This part joins one leg of a moving bridge to its rail guides, its drive and a cabinet. Let u run outwards from the rail and v backwards from the bridge's front.
- Two guide blocks, at v 55 and 375: M8 on 57 x 45 mm, each needing oil 7 mm behind its middle.
- Bridge foot, 25 mm thick, u -81 to 127, v -10 to 245: M12 x 40 at u -20 and 75, v 105 and 195; 10 mm dowels at u 27, v 120 and 215.
- Pinion axis at u 84, v 300: a 52 mm pinion, gearbox above; 4.3 kN peak. The gearbox stands on a sliding plate: M8 at u 29, v 265 and 335, and at u 84 and 119, v 361; an 8 mm pin at u 33, v 300.
- Cables with their plugs on, through a 36 x 54 mm passage at u 160, v 125. The foot of a cable chain, a closed frame, stands round it on M6 at v 79 and 171.
- A 50 kg cabinet, 250 mm deep, centred at v 630, against the plane u 280, on M8 bolts at v 370 and 610.
- A sheet-metal chain box below, its outer wall flush with u 280 from v 55 to 630: M6 at u 254, v 90, 400 and 580. The cabinet is also screwed to that wall, 66 mm below the plate.
- Buffers, which stop the bridge against the plate's edges at u 0, v -15 and 430.
- Smaller parts on top: an oil manifold, M5 at u -9, v 337 and 397, with outlets at u 0, v 352 and 382; an oil brush, M8 x 1 at u 60, v 368; an end switch, M12 x 1 at u -47, v 300; an earth screw, M6 at u 200, v 385; cable ties, M5 at u 160, v 385, at u 60, v 415, and at u -57, v 390.
- An apron below, M6 at u 121, v 30, 150 and 400, and motor cables through a 40 mm hole at u 200, v 285.

At the end of travel a fixed cap's corner is at u 133, v 692, 93 mm above the blocks. EN ISO 13854 asks for 120 mm. Sixty a year.

Everything meets in one plane on top of the guide blocks, so I make it one milled plate of S235. At 19 mm thick it gives the M12 bolts 15 mm of thread, and an M8 hole in its edge keeps 5.5 mm above and below.

The cabinet's rear bolt is at v 610. Carrying the full width back that far would leave only 97 mm to the fixed cap. I stop the plate at v 430 and run a 50 mm arm along the outer edge, which leaves 137 mm. The cabinet's middle lies behind the rear bolt, so its whole weight is on that arm: about 95 N·m, or 32 N/mm² of bending. The cabinet's middle also hangs 125 mm outside the edge, 150 mm from the arm's middle. If the arm took all of that twist, 74 N·m would add 16 N/mm² of shear. Together that is 42 N/mm², far below the 225 N/mm² at which S235 of this thickness yields.

The hole under the gearbox is 80 mm across, so the pinion goes in from above. The second dowel hole is a slot pointing at the first, so the pair can't bind. A 26 mm slot opens the cable passage to the edge, but cables can't go in sideways: the chain box's wall stands under its mouth, and the chain's foot closes the passage above. They go through end-on, one at a time. An M17 plug, about 22 mm across, passes beside the full 27 mm bundle, which takes 49 of the 54 mm. So the slot isn't needed, and can be left out. Drilled holes take oil to both blocks. The one to the front block is 4 mm across and 371 mm deep, so it needs a gun drill.

The model, in build123d:

```python
"""Right shoe. x is u + 1265, y is v, and z runs up from the top of the guide blocks."""

from build123d import *

X, Y, Z = Vector(1, 0, 0), Vector(0, 1, 0), Vector(0, 0, 1)
SIDES = (1, -1)  # right, left
PITCH = {3: 0.5, 4: 0.7, 5: 0.8, 6: 1, 8: 1.25, 10: 1.5, 12: 1.75, 16: 2, 20: 2.5}
CLEAR = {3: 3.4, 4: 4.5, 5: 5.5, 6: 6.6, 8: 9, 10: 11, 12: 13.5}
COUNTERBORE = {4: 8, 5: 10, 6: 11, 8: 15}
LEAD_IN = 1
DOWEL_SLOT = 2  # the second dowel of a pair stands in a slot that is so much longer, and points at the first
SIDE_X = 1282
BEAM_TOP = 850
PAD_W, PAD_T = 90, 15
PAD_TOP = BEAM_TOP + PAD_T
GUIDE_BLOCK = {"flange 25": (70, 84, 36, 57, 45, 8), "square 25": (48, 84, 40, 35, 35, 6), "square 15": (34, 61, 28, 26, 26, 4)}
OIL_WAY = 4
OIL_PORT = 3.5
OIL_PORT_OFF = 7
MANIFOLD_END = 23
MANIFOLD_SCREW = (8, 9)
SENSOR_D = 12
X_RAIL_X = 1265
X_BLOCK_YS = (55, 375)
MODULE = 2
PINION_TEETH = 24
PINION_R = MODULE * PINION_TEETH / 2
RACK_X = SIDE_X + PAD_W / 2 - MODULE  # pitch line
PINION_X, PINION_Y = RACK_X + PINION_R, 300
SHOE_Z, SHOE_T, SHOE_X0, SHOE_X1, SHOE_Y0, SHOE_Y1 = PAD_TOP + GUIDE_BLOCK["flange 25"][2], 19, 1180, 1398, -15, 430
OUTRIGGER_X, OUTRIGGER_CHAMFER = 1545, 35
OUTRIGGER_IN, OUTRIGGER_Y = 1495, 630  # at the end of travel, shoe and chain box stay an arm's room from the rear end cap (ISO 13854)
APRON_X = 1386
APRON_SCREW_YS = (30, 150, 400)
X_SENSOR = (1218, 300)
OIL_BRUSH = (RACK_X, 368)
X_PORT_PITCH = 30
SHOE_EARTH = (1465, 385)
RISER_WAY, RISER_SCREWS, MOTOR_WAY, MOTOR_WAY_D = (36, 54), 92, (1465, 285), 40  # for cables through the right shoe
RISER_SLOT = 26  # opens the cable passage to the plate's edge
SOLE_BOLTS = [(x, y) for x in (1245, 1340) for y in (105, 195)]
SOLE_DOWEL_D = 10
SOLE_DOWELS = [(1292, 120), (1292, 215)]
GEARBOX_SPIGOT = 80
MESH_SCREWS = [(-55, -35), (-55, 35), (0, 61), (35, 61)]
MESH_PIN = -51
MESH_PIN_D = 8
BRIDGE_X = 1392
BRIDGE_D = 165
BRIDGE_Z1 = 1525
LEG_IN = 1192
RIB_T = 18
CLIPS = 8
CLIP_FIRST = 1200
CLIP_PITCH = 360
CLIP_Y = 80
LUBE_AT = (1170, 1385)
Y_CHAIN_Y = 125
Y_CHAIN_FIXED = -250
RISER_CHAIN_X = 1425
X_CHAIN_X = 1490
X_CHAIN_MOVING = 612
BOX_T = 4
BOX_Z = 738
BOX_LIP = 40
BOX_SCREW_YS = (90, 400, 580)
ANCHOR_T = 6
ANCHOR_BOLT = (32, -85)
SADDLE_Y = -135
SADDLE_Z1 = 1552
COLUMN_T = 20
COLUMN_FACE = SADDLE_Y - COLUMN_T
SLIDE_T = 20
SLIDE_BACK = COLUMN_FACE - GUIDE_BLOCK["square 15"][2]
SLIDE_FACE = SLIDE_BACK - SLIDE_T
DECK_T = 20
CAB_BAR_YS = (370, 610)
CAB_BOLTS = [(y, SHOE_Z + SHOE_T / 2) for y in CAB_BAR_YS]
PANEL_T = 3
DRIVE_YS = [-60 + 55 * k for k in range(6)]
STRAPS = {"Cable rail": (60, (-132, 195), 0), "Supply rail": (26, (-220, -32), -62)}  # only for ties on other parts
AXES, RISE = ("XR", "XL", "Y", "Z", "A", "B"), 50  # only for ties on other parts
TIES = {"anchor": ("Chain anchor", (0, ANCHOR_BOLT[1], ANCHOR_T), Z, Y), "shelf": ("Chain box", (X_CHAIN_X - 8, X_CHAIN_MOVING - 42, BOX_Z + BOX_T), Z, Y), "panel": ("Mounting panel", (PANEL_T, -100, 78), X, Z),
        **{f"{axis} rail": ("Cable rail", (STRAPS["Cable rail"][0], y - RISE, 0), X, Y) for axis, y in zip(AXES, DRIVE_YS)},
        **{f"shoe {n + 1}": ("Right shoe", (x, y, SHOE_T), Z, along) for n, (x, y, along) in enumerate(((1425, 385, Y - X), (1325, 415, X), (1208, 390, X + Y)))},
        "top": ("Bridge", (Y_CHAIN_FIXED, Y_CHAIN_Y, BRIDGE_Z1), Z, X), "back": ("Bridge", (LUBE_AT[0] + 30, BRIDGE_D, BRIDGE_Z1 - RIB_T / 2), Y, X),
        **{f"clip {n + 1}": ("Bridge", (CLIP_FIRST - n * CLIP_PITCH, CLIP_Y, BRIDGE_Z1), Z, X) for n in range(CLIPS)},
        "end": ("Bridge", (-BRIDGE_X, CLIP_Y, 1420), -X, Z), "left leg": ("Bridge", (-BRIDGE_X, CLIP_Y + 20, 1250), -X, Z), "right leg": ("Bridge", (LEG_IN + RIB_T / 2, BRIDGE_D, 1195), Y, Z),
        "deck": ("Deck", (-50, Y_CHAIN_Y, DECK_T), Z, X), "neck": ("Deck", (8, 45, DECK_T), Z, Y),
        "saddle 1": ("Saddle", (32, -28, SADDLE_Z1), Z, X + Y), "saddle 2": ("Saddle", (70, -28, SADDLE_Z1), Z, X - Y),
        **{f"slide {n + 1}": ("Z slide", (-20, SLIDE_FACE, z), -Y, Z) for n, z in enumerate((1500, 1340, 1240))}, "slide 4": ("Z slide", (22, SLIDE_FACE, 1157), -Y, X)}


def block(x0, x1, y0, y1, z0, z1, mode=Mode.ADD):
    with Locations(((x0 + x1) / 2, (y0 + y1) / 2, (z0 + z1) / 2)):
        Box(abs(x1 - x0), abs(y1 - y0), abs(z1 - z0), mode=mode)


def pocket(*limits):
    block(*limits, mode=Mode.SUBTRACT)


def boss(d, length, spots, along, mode=Mode.ADD):
    with Locations(*[Plane(spot, z_dir=along) for spot in spots]):
        Cylinder(d / 2, length, align=(Align.CENTER, Align.CENTER, Align.MIN), mode=mode)


def drill(d, depth, spots, along):
    boss(d, depth, spots, along, Mode.SUBTRACT)


def tap(m, depth, spots, along):
    """A blind thread, with its core hole three pitches deeper."""
    drill(m, depth, spots, along)
    drill(round(m - PITCH[m], 1), depth + 3 * PITCH[m], spots, along)


def long_hole(d, depth, spots, along, stretch):
    """A slot with round ends, whose centres lie the vector stretch apart."""
    with BuildSketch(*[Plane(spot, stretch, along) for spot in spots]) as slots:
        SlotCenterToCenter(stretch.length, d)
    extrude(slots.sketch, depth, dir=along, mode=Mode.SUBTRACT)


def counterbore(m, depth, sink, spots, along):
    drill(CLEAR[m], depth, spots, along)
    drill(COUNTERBORE[m], sink, spots, along)


def outline(points):
    """A polygon of (u, v) or (u, v, corner radius)."""
    area = sum(a[0] * b[1] - b[0] * a[1] for a, b in zip(points, [*points[1:], points[0]]))
    with BuildSketch() as sketch:
        Polygon(*[p[:2] for p in (points if area > 0 else points[::-1])], align=None)
        for radius in sorted({p[2] for p in points if len(p) > 2 and p[2]}):
            corners = [Vector(p[:2]) for p in points if len(p) > 2 and p[2] == radius]
            fillet([v for v in sketch.vertices() if any((Vector(v) - c).length < 1e-4 for c in corners)], radius)
    return sketch.sketch


def prism(section, along, start, end, mode=Mode.ADD):
    """Extrudes a sketch or a polygon: (y, z) along X, (x, z) along Y, (x, y) along Z."""
    plane = Plane.YZ if along == X else Plane.XZ if along == Y else Plane.XY
    section = outline(section) if isinstance(section, list) else section
    extrude(Pos(along * start) * (plane * section), end - start, dir=along, mode=mode)


def turned(profile, spot=(0, 0, 0), along=Z, mode=Mode.ADD):
    """Revolves (radius, height) about the line through spot."""
    revolve(Plane(spot, z_dir=along) * (Plane.XZ * outline(profile)), Axis(spot, along), mode=mode)


def seat(d, depth, spot, along):
    """A bore for a spigot, with its lead-in."""
    turned([(0, 0), (d / 2 + LEAD_IN, 0), (d / 2, LEAD_IN), (d / 2, depth), (0, depth)], spot, along, Mode.SUBTRACT)


def rectangle(w, h, radius=0, u=0, v=0):
    return [(u + a * w / 2, v + b * h / 2, radius) for a, b in ((-1, -1), (1, -1), (1, 1), (-1, 1))]


def tie_holes(piece, normal):
    """The mouths of the M5 threads for tie mounts on that side of a piece."""
    return [spot for host, spot, side, _ in TIES.values() if host == piece and side == normal]


def handed(side):
    if side < 0:
        mirror(about=Plane.YZ, mode=Mode.REPLACE)


def block_holes(kind):
    return [(a * GUIDE_BLOCK[kind][3] / 2, b * GUIDE_BLOCK[kind][4] / 2) for a in SIDES for b in SIDES]


def manifold_holes(ports):
    half = max(u for u, _ in ports) + MANIFOLD_END
    return [(a * (half - MANIFOLD_SCREW[0]), MANIFOLD_SCREW[1]) for a in SIDES]


X_BLOCK_HOLES = [(X_RAIL_X + x, at + y) for at in X_BLOCK_YS for x, y in block_holes("flange 25")]
MESH_HOLES = [(PINION_X + x, PINION_Y + y) for x, y in MESH_SCREWS]
BOX_SCREW_X = OUTRIGGER_X - BOX_LIP + 14
RISER_YS = [Y_CHAIN_Y + a * RISER_SCREWS / 2 for a in SIDES]
X_PORTS = [(a * X_PORT_PITCH / 2, 0) for a in SIDES]
X_PORT_YS = [y + OIL_PORT_OFF for y in X_BLOCK_YS]
X_MANIFOLD_Y = X_PORT_YS[1] - X_PORT_PITCH / 2
X_MANIFOLD_HOLES = [(X_RAIL_X - v, X_MANIFOLD_Y + u) for u, v in manifold_holes(X_PORTS)]
X_GALLERY = (OIL_WAY, X_PORT_YS[1] - X_PORT_PITCH - SHOE_Y0 + 4, [(X_RAIL_X, SHOE_Y0, SHOE_T / 2)], Y)  # to the front block
GALLERY_PLUG = (5, 8, *X_GALLERY[2:])
SHOE_OUTLINES = {1: [(SHOE_X0, SHOE_Y0), (OUTRIGGER_X - OUTRIGGER_CHAMFER, SHOE_Y0), (OUTRIGGER_X, SHOE_Y0 + OUTRIGGER_CHAMFER), (OUTRIGGER_X, OUTRIGGER_Y), (OUTRIGGER_IN, OUTRIGGER_Y),
                     (OUTRIGGER_IN, SHOE_Y1, 12), (SHOE_X0, SHOE_Y1)],
                 -1: [(SHOE_X0, SHOE_Y0), (SHOE_X1, SHOE_Y0), (SHOE_X1, SHOE_Y1), (SHOE_X0, SHOE_Y1)]}
CABINET_THREADS = (8, 18, [(OUTRIGGER_X, y, z - SHOE_Z) for y, z in CAB_BOLTS], -X)
side = 1

with BuildPart() as part:
    prism(SHOE_OUTLINES[side], Z, 0, SHOE_T)
    counterbore(8, SHOE_T, 9, [(x, y, SHOE_T) for x, y in X_BLOCK_HOLES], -Z)
    seat(GEARBOX_SPIGOT, SHOE_T, (PINION_X, PINION_Y, SHOE_T), -Z)
    for d, spots in ((5, X_MANIFOLD_HOLES), (8, [*MESH_HOLES, OIL_BRUSH]), (MESH_PIN_D, [(PINION_X + MESH_PIN, PINION_Y)]), (12, SOLE_BOLTS), (6, [(APRON_X, y) for y in APRON_SCREW_YS]),
                     (OIL_PORT, [(X_RAIL_X, X_PORT_YS[1])])):
        drill(d, SHOE_T, [(x, y, 0) for x, y in spots], Z)
    drill(*X_GALLERY)
    tap(*GALLERY_PLUG)
    drill(OIL_PORT, SHOE_T / 2, [(X_RAIL_X, X_PORT_YS[1] - X_PORT_PITCH, SHOE_T)], -Z)
    drill(OIL_PORT, SHOE_T / 2, [(X_RAIL_X, X_PORT_YS[0], 0)], Z)
    if side > 0:
        drill(6, SHOE_T, [(RISER_CHAIN_X, y, 0) for y in RISER_YS] + [(*SHOE_EARTH, 0)], Z)
        drill(SENSOR_D, SHOE_T, [(*X_SENSOR, 0)], Z)
        drill(SOLE_DOWEL_D, SHOE_T, [(*SOLE_DOWELS[0], 0)], Z)
        long_hole(SOLE_DOWEL_D, SHOE_T, [(*SOLE_DOWELS[1], 0)], Z, Y * DOWEL_SLOT)
        drill(5, SHOE_T, tie_holes("Right shoe", Z), -Z)
        counterbore(6, SHOE_T, 7, [(BOX_SCREW_X, y, SHOE_T) for y in BOX_SCREW_YS], -Z)
        tap(*CABINET_THREADS)
        prism(rectangle(*RISER_WAY, 11, RISER_CHAIN_X, Y_CHAIN_Y), Z, 0, SHOE_T, Mode.SUBTRACT)
        pocket(RISER_CHAIN_X, OUTRIGGER_X, Y_CHAIN_Y - RISER_SLOT / 2, Y_CHAIN_Y + RISER_SLOT / 2, 0, SHOE_T)
        seat(MOTOR_WAY_D, SHOE_T, (*MOTOR_WAY, SHOE_T), -Z)
    handed(side)

result = part.part
```
